This rib keeps a drone's outer wing in shape just inboard of the aileron's servo. The section inside the skins is flat below, 235 mm long and 33 mm deep at 30 % of its length. Measured aft from its nose, a spar 6 mm wide crosses at 70.6 mm: two 4 mm strips on the skins and a web notched from below to half depth. Another spar closes the wing at 181 mm. Stringers, 4 mm square, lie on the lower skin at 22, 51, 101, 127 and 155 mm and under the upper one at 51, 104, 134 and 160 mm. Glass tape lines the nose for 7 mm, and a 2.5 mm servo lead passes at 152 mm, 12 mm up. Lift on the rib reaches 40 N in a gust. Each aircraft has two, so 120 are made a year.

With 40 N to carry, the rib is there for shape more than strength. Plywood of 3 mm gives enough edge to glue both skins, and a laser cuts the curved outline with all its notches at once.

The nose is cut back 8 mm to clear the tape, and the tail ends on the rear spar's front face. From above, a 6.3 mm slot goes down to half height and meets the web's own slot, so the two parts interlock; a shallow notch below clears the lower strip. Nine notches of 4.7 mm take the stringers with 0.7 mm of play, since sawn strips vary and the glue fills the gap.

Two long holes, 40 x 14 and 46 x 14 mm, lighten the rib ahead of and behind the spar. A separate 9 mm hole passes the lead with room to spare.

The model, in FreeCAD:

```python
"""Servo rib. x aft, z up, its middle on y = 0; the section's nose is at x = 57.9, the lower skin's inner face at z = 430."""

import FreeCAD as App
import Part
from FreeCAD import Vector
from math import atan2, degrees, hypot, sqrt

BOND = 0.06  # glue line
THIN_PLY = 3
NOSE_TAPE = 7
WING_FOIL = ((-100, 0), (-30, 0), (-20, 0), (-10, 0.45), (-5, 1.1), (-2.5, 1.8), (-1, 2.5), (0, 4.2), (1, 6.2), (2.5, 7.8), (5, 9.5), (10, 11.5),
             (20, 13.5), (30, 14), (40, 13.7), (50, 12.6), (60, 11), (70, 8.8), (80, 6.3), (90, 3.4), (100, 0))
WING_Z = 429  # underside
SKIN = 1
CORE_Z = WING_Z + SKIN
ROOT_Y, ROOT_LE, ROOT_CHORD = 635, 18, 330
TIP_Y, TIP_LE, TIP_CHORD = 1700, 84, 173
SPAR_AT, CAP_W, CAP_T = 0.3, 6, 4  # share of the chord
NOTCH_PLAY = 0.3  # of the ribs on the spar
OUTER_RIB_Y = (800, 986, 1262, 1500)
STRINGER, STRINGER_PLAY = 4, 0.7
NOSE_LINES, AFT_LINES, SOCKET_LINES = (-0.095, -0.215, 0.215), (-0.43, -0.77, -0.87, 0.43, 0.54, 0.66, 0.78, 0.9), (-0.54, -0.66)
STRINGERS = {"Middle stringer": (-58, 58, NOSE_LINES + AFT_LINES),
             "Centre stringer": (83.5, 556.5, NOSE_LINES + AFT_LINES + SOCKET_LINES),
             "Long stringer": (641.5, 1682, (*NOSE_LINES, 0.44, 0.57)),
             "Bay stringer": (641.5, 1263.5, (-0.43, -0.54, -0.66, 0.68)),
             "Root stringer": (641.5, 987.5, (-0.77, -0.87, 0.79, 0.9)),
             "Tip stringer": (1418.5, 1682, (-0.44, -0.58))}
LEAD_HOLES = ((218, 445), (214, 444), (210, 442))  # x, z in the outer ribs, for the aileron's lead
FLAP = ((1.6, 3), (4, 7.7), (50, 0.8))
FLAP_CHORD = FLAP[2][0]
AILERON_Y = 1345
FALSE_SPAR_X = -2  # its aft face, from the hinge line
FAR = 3000


def blend(rows, x):
    """The other columns of rows at x, on a curve through them that never overshoots."""
    xs = [r[0] for r in rows]
    k = min(max(sum(1 for v in xs if v <= x) - 1, 0), len(rows) - 2)
    h = xs[k + 1] - xs[k]
    t = (x - xs[k]) / h

    def rate(j, i):
        p, q = [(rows[m + 1][i] - rows[m][i]) / (xs[m + 1] - xs[m]) for m in (max(j - 1, 0), min(j, len(rows) - 2))]
        return 2 * p * q / (p + q) if p * q > 0 else 0

    return [(1 + 2 * t) * (1 - t) ** 2 * rows[k][i] + t * (1 - t) ** 2 * h * rate(k, i) + t * t * (3 - 2 * t) * rows[k + 1][i]
            + t * t * (t - 1) * h * rate(k + 1, i) for i in range(1, len(rows[0]))]


def foil_point(foil, chord, share, grow=0):
    """x and z on the inner face of a skin, at a share of the chord (negative below); grow moves it outward."""
    rows = [(sqrt(abs(u) / 100) * (1 if u > 0 else -1), h / 100) for u, h in foil]
    at = lambda s: (s * s * chord, blend(rows, s)[0] * chord)
    s = sqrt(abs(share)) * (1 if share > 0 else -1)
    (x, z), (x0, z0), (x1, z1) = at(s), at(max(s - 0.002, -1)), at(min(s + 0.002, 1))
    run = hypot(x1 - x0, z1 - z0)
    return x - grow * (z1 - z0) / run, z + grow * (x1 - x0) / run


def foil_line(foil, chord, end, grow=0, count=24):
    points = [foil_point(foil, chord, end * (k / count) ** 2, grow) for k in range(count + 1)]
    return [Vector(x, 0, z) for x, z in points]


def foil_face(foil, chord, grow=0, end=1):
    """A whole section from its nose at x = 0, cut off at the share end of its chord."""
    upper, lower = (foil_line(foil, chord, way * end, grow) for way in (1, -1))
    points = lower[::-1] + upper[1:]
    curve = Part.BSplineCurve()
    curve.interpolate(Points=points, Parameters=[float(k) for k in range(len(points))])
    return Part.Face(Part.Wire([curve.toShape(), Part.LineSegment(upper[-1], lower[-1]).toShape()]))


def station(y):
    """The leading edge's x and the chord, inside the skin."""
    t = max(abs(y) - ROOT_Y, 0) / (TIP_Y - ROOT_Y)
    return ROOT_LE + SKIN + t * (TIP_LE - ROOT_LE), ROOT_CHORD - 2 * SKIN + t * (TIP_CHORD - ROOT_CHORD)


def wing_point(y, share, grow=0):
    nose, chord = station(y)
    x, z = foil_point(WING_FOIL, chord, share, grow)
    return Vector(nose + x, y, CORE_Z + z)


TRAILING = (wing_point(TIP_Y, 1) - wing_point(ROOT_Y, 1)).normalize()
HINGE_AFT = Vector(TRAILING.y, -TRAILING.x, 0)
AILERON_HINGE_X = wing_point(AILERON_Y, 1).x - (FLAP_CHORD - 0.7) / TRAILING.y


def false_spar_x(y):
    """x of the front face of the aileron's false spar."""
    return AILERON_HINGE_X + (FALSE_SPAR_X - THIN_PLY) * HINGE_AFT.x + (y - AILERON_Y) * TRAILING.x / TRAILING.y - 0.1


y = OUTER_RIB_Y[2]
thick = THIN_PLY
holes = [(*LEAD_HOLES[2], 9)]
slots = [(98, 445, 40, 14), (166, 445, 46, 14)]
end = false_spar_x(y + thick / 2)


def block(x, z, length, height):
    """A cutter through the rib, centred on x and z."""
    return Part.makeBox(length, 2 * thick, height, Vector(x - length / 2, -thick, z - height / 2))


def slot(x, z, length, height):
    """A round-ended cutter through the rib, centred on x and z."""
    r = height / 2
    a = length / 2 - r
    p = lambda dx, dz: Vector(x + dx, -thick, z + dz)
    outline = [Part.LineSegment(p(-a, -r), p(a, -r)),
               Part.Arc(p(a, -r), p(a + r, 0), p(a, r)),
               Part.LineSegment(p(a, r), p(-a, r)),
               Part.Arc(p(-a, r), p(-a - r, 0), p(-a, -r))]
    return Part.Face(Part.Wire([c.toShape() for c in outline])).extrude(Vector(0, 2 * thick, 0))


nose, chord = station(abs(y) + thick / 2)
spar = wing_point(y, SPAR_AT)
section = foil_face(WING_FOIL, chord, -BOND, (end - nose) / chord)
section.translate(Vector(nose, 0, CORE_Z))
rib = section.extrude(Vector(0, thick / 2, 0)).fuse(section.extrude(Vector(0, -thick / 2, 0))).removeSplitter()

cutters = [block(nose, CORE_Z, 2 * NOSE_TAPE + 2, FAR),
           block(spar.x, (spar.z + CORE_Z) / 2 + 25, CAP_W + NOTCH_PLAY, 50),
           block(spar.x, CORE_Z, CAP_W + NOTCH_PLAY, 2 * (CAP_T + BOND))]
for share in [share for start, stop, shares in STRINGERS.values() if start < y < stop for share in shares]:
    at, under = (wing_point(y + thick / 2, share, grow) for grow in (0, -1))
    notch = block(at.x, at.z, 2 * (STRINGER + 3 * BOND), STRINGER + STRINGER_PLAY)
    notch.rotate(Vector(at.x, 0, at.z), Vector(0, -1, 0), degrees(atan2(under.z - at.z, under.x - at.x)))
    cutters.append(notch)
for x, z, d in holes:
    cutters.append(Part.makeCylinder(d / 2, 2 * thick, Vector(x, -thick, z), Vector(0, 1, 0)))
for x, z, length, height in slots:
    cutters.append(slot(x, z, length, height))

result = rib.cut(cutters)
Part.show(result)
```
